Design the upright wall that carries a centrifuge's lid lock, 1,000 a year. Heights count from the steel base plate it stands on, sideways positions from the centreline, seen from the front.

- Two hooks pivot on its front face, 191 mm up and 184 mm to each side. Nuts and screw ends on their tails, up to 48 mm below the pivots, stand 4 mm out to the rear and swing up to 19 mm to the right.
- A pull on the lid lifts one hook with about 690 N.
- A gear motor behind drives through the wall, 29 mm up and 18 mm right, by an 8 mm hexagon shaft. Its screws are 72 mm apart.
- The lid's two strikes end above the wall, at 221 mm. They may sink 2 mm further before the lid switch behind the right hook bottoms.
- Two more switches watch the right hook's tail.
- A guard ring passes 6 mm behind the front face.
- Cables and cooling air must get through.

Everything in the lock depends on where its pivots, motor and switches sit relative to each other, so they all go on one sheet whose openings are cut by laser. It is 4 mm mild steel, which leaves 2 mm to the guard ring, with a 32 mm foot folded to the rear.

The hooks' pivot screws have M6 threads in the wall. A pull of 690 N bears on 6 x 4 mm, or 29 MPa. Four screw places hold the foot down, and the outer two lie only 11 mm to the side of the hooks, close under the pull.

The hooks lie flat on the wall, so their tail nuts need two windows of 36 x 36 mm, set 9 mm to the right of the pivots because the tails swing that way.

The top edge stands at 219.5 mm. It stops the strikes after 1.5 mm, before the switch bottoms.

A window of 110 x 80 mm passes cables and air, and a 12 mm hole clears the motor's shaft. The wall is zinc-plated.

The model, in build123d:

```python
"""Bulkhead. Its top edge stops the strikes before the lid switch bottoms.

z counts from the bench, 24 mm below the top of the base plate. The front is -x; right, seen from the front, is -y."""

from build123d import *

FLOOR = 20
PLATE = 4
BASE = FLOOR + PLATE
CLINCH = {4: 5.4, 6: 8.7}  # holes for self-clinching nuts
WALL_X = -232
HOOKS = (-184, 184)
HOOK_Z = 215
STRIKE_Z = 245
OVERTRAVEL = 1.5
RELEASE = (-18, 53)
GEAR_SCREWS, WALL_SCREWS = [(-36, 0), (36, 0)], [(WALL_X + 22, y) for y in (-195, -90, 90, 195)]


def on_wall(x, y, z, turn=0):
    """A place parallel to the bulkhead, with z toward the rear."""
    return Pos(x, y, z) * Plane.YZ.location * Rot(Z=turn)


SWITCH_SCREWS = [(-4.75, -7.5), (4.75, -7.5)]
SWITCHES = [on_wall(WALL_X + PLATE, HOOKS[0], STRIKE_Z - 2.5),  # lid down
            on_wall(WALL_X, HOOKS[0] + 10, HOOK_Z - 50, 90) * Rot(Y=180),  # hooks in
            on_wall(WALL_X, HOOKS[0] - 30.5, HOOK_Z - 50, -90) * Rot(Y=180)]  # hooks out


def spots(place, points):
    return [(place * Pos(*p)).position for p in points]


def outline(*corners):
    """A face through corners (x, y) or (x, y, radius)."""
    with BuildSketch() as face:
        Polygon(*[c[:2] for c in corners], align=None)
        for x, y, radius in (c for c in corners if len(c) == 3):
            fillet(face.vertices().sort_by_distance((x, y, 0))[0], radius)
    return face.sketch


def holes(points, d, depth=None, plane=Plane.XY):
    """Holes square to a plane: depth to each side of it, or right through."""
    with Locations(plane), Locations(*[tuple(p)[:2] for p in points]):
        Hole(d / 2, depth)


back, top = WALL_X + PLATE, STRIKE_Z - OVERTRAVEL
face = Plane.YZ.offset(WALL_X)
with BuildPart() as wall:
    with BuildSketch(Plane.XZ):
        add(outline((WALL_X, BASE, 2 * PLATE), (WALL_X + 32, BASE), (WALL_X + 32, BASE + PLATE), (back, BASE + PLATE, PLATE), (back, top), (WALL_X, top)))
    extrude(amount=226, both=True)
    with BuildSketch(face):
        with Locations(*[(y - 9, HOOK_Z - 37) for y in HOOKS]):  # room for the nuts on the hooks' tails
            RectangleRounded(36, 36, 4)
        with Locations((-125, 95)):  # cables and cooling air
            RectangleRounded(110, 80, 12)
    extrude(amount=PLATE, mode=Mode.SUBTRACT)
    holes([(y, HOOK_Z) for y in HOOKS], 6, PLATE, face)
    holes(WALL_SCREWS, CLINCH[6])
    holes([RELEASE], 12, PLATE, face)
    holes(spots(Pos(RELEASE), GEAR_SCREWS), 4, PLATE, face)
    holes([(s.Y, s.Z) for p in SWITCHES for s in spots(p, SWITCH_SCREWS)], 2, PLATE, face)

result = wall.part
```
